A small ABS water tank in a window-cleaning robot is open at the bottom; this piece closes it watertight and also mounts it. The datum is the middle of the tank's open edge, which measures 51.5 mm in x and 50 mm in y outside, with 6 mm corners and 2 mm walls. The only mounting points are two 6.4 mm bosses for 2.9 mm screws, at (−30.75, 19) and (31.25, 19), their tops 2 mm below the tank's edge. A track housing begins at y = 29.5. The tank holds about 67 ml, the robot works in any position on the pane, and the user presses the filler plug in with 30 N at (14.25, 13). Supply 30,000 a year.

A permanent, watertight joint to an ABS tank is easiest as a weld, so this floor is moulded in ABS too. The weld is ultrasonic, and a flat face under the tank's wall would give it nothing to melt first, so the seam could leak. That face therefore has a ridge all round, 0.5 mm high and 1 mm wide with a 90° point. Its crest is 1 mm inside the outline, under the middle of the wall, and it melts as the tank is pressed down onto the plate.

It is a 2 mm plate with the tank's outline, which just fills the height between bosses and tank edge. A rib 2 mm high and 1.4 mm thick stands 0.1 mm inside the tank's walls. It locates the two parts while they are welded and is drafted by 3° so that they go together easily.

One bar, 71 × 9 mm with round ends, runs through the plate and forms an ear on each side for the screws. It stays 6 mm clear of the track housing.

Of the 30 N on the plug, the nearer ear takes 22 N. At 5.5 mm from the tank's side that bends 9 × 2 mm of plastic with 20 MPa. The plug also lies 6 mm off the line of the screws, which twists each ear with 90 N mm, or about 9 MPa of shear. ABS bears both. All features draw one way, so two mould plates do.

The model, in build123d:

```python
"""Tank floor.

Drawn in the robot's coordinates: the middle of the tank's open edge is at (55.75, -91, 24), and the tank stands toward +z.
"""

from functools import cache
from build123d import *

DRAFT = 0.6  # moulded walls lean by this angle
WALL = 2
CLEAR = 3.2
DECK = 22  # top of the low bosses in the chassis
RIDGE = 0.5  # height of the ridge that melts in the weld; it is twice as wide
TANK = (30, 81.5, -116, -66)
TANK_EARS = [(25, -72), (87, -72)]
PLANES = {"z": Plane.XY, "x": Plane.YZ, "y": Plane.XZ}  # sketches are (x, y), (y, z) and (x, z)


def rect(x0, x1, y0, y1, r=0):
    with BuildSketch() as s:
        with Locations(((x0 + x1) / 2, (y0 + y1) / 2)):
            if r:
                RectangleRounded(abs(x1 - x0), abs(y1 - y0), r)
            else:
                Rectangle(abs(x1 - x0), abs(y1 - y0))
    return s.sketch


def discs(d, points=((0, 0),)):
    with BuildSketch() as s:
        with Locations(*points):
            Circle(d / 2)
    return s.sketch


def slots(length, width, points=((0, 0),), angle=0):
    with BuildSketch() as s:
        with Locations(*points):
            SlotOverall(length, width, rotation=angle)
    return s.sketch


def prism(sketch, a, b, along="z", draft=DRAFT):
    """The sketch extruded from level a to level b; it narrows by the draft."""
    a, b = (-a, -b) if along == "y" else (a, b)
    with BuildPart() as p:
        extrude(sketch, abs(b - a), dir=(0, 0, 1), taper=draft)
        if b < a:
            mirror(about=Plane.XY, mode=Mode.REPLACE)
    return PLANES[along].offset(a) * p.part


def pad(sketch, a, b, along="z", draft=DRAFT):
    add(prism(sketch, a, b, along, draft))


def pocket(sketch, a, b, along="z", draft=DRAFT):
    add(prism(sketch, a, b, along, draft), mode=Mode.SUBTRACT)


def holes(d, points, a, b, along="z"):
    pocket(discs(d, points), a, b, along, 0)


def tank_plan(inset):
    x0, x1, y0, y1 = TANK
    return rect(x0 + inset, x1 - inset, y0 + inset, y1 - inset, 6 - inset)


def weld_ridge():
    """A closed ring with a 90 degree point, its crest under the middle of the tank's wall; it is rooted 0.2 deep in the plate."""
    crest = (Pos(0, 0, DECK + WALL) * tank_plan(WALL / 2)).wire()
    with BuildPart() as p:
        with BuildSketch(Plane(crest @ 0, x_dir=(0, 0, 1), z_dir=crest % 0)):  # its x points up
            Polygon((-0.2, -RIDGE - 0.2), (RIDGE, 0), (-0.2, RIDGE + 0.2), align=None)
        sweep(path=crest)
    return p.part


@cache
def make_tank_floor():
    (x0, y), (x1, _) = TANK_EARS
    with BuildPart() as p:
        pad(tank_plan(0), DECK, DECK + WALL, draft=0)
        pad(slots(x1 - x0 + 9, 9, [((x0 + x1) / 2, y)]), DECK, DECK + WALL, draft=0)
        add(weld_ridge())
        pad(tank_plan(WALL + 0.1), DECK + WALL, DECK + WALL + 2, draft=3)
        pocket(tank_plan(WALL + 1.5), DECK + WALL + 2, DECK + WALL, draft=3)
        holes(CLEAR, TANK_EARS, DECK, DECK + WALL)
    return p.part


result = make_tank_floor()
```
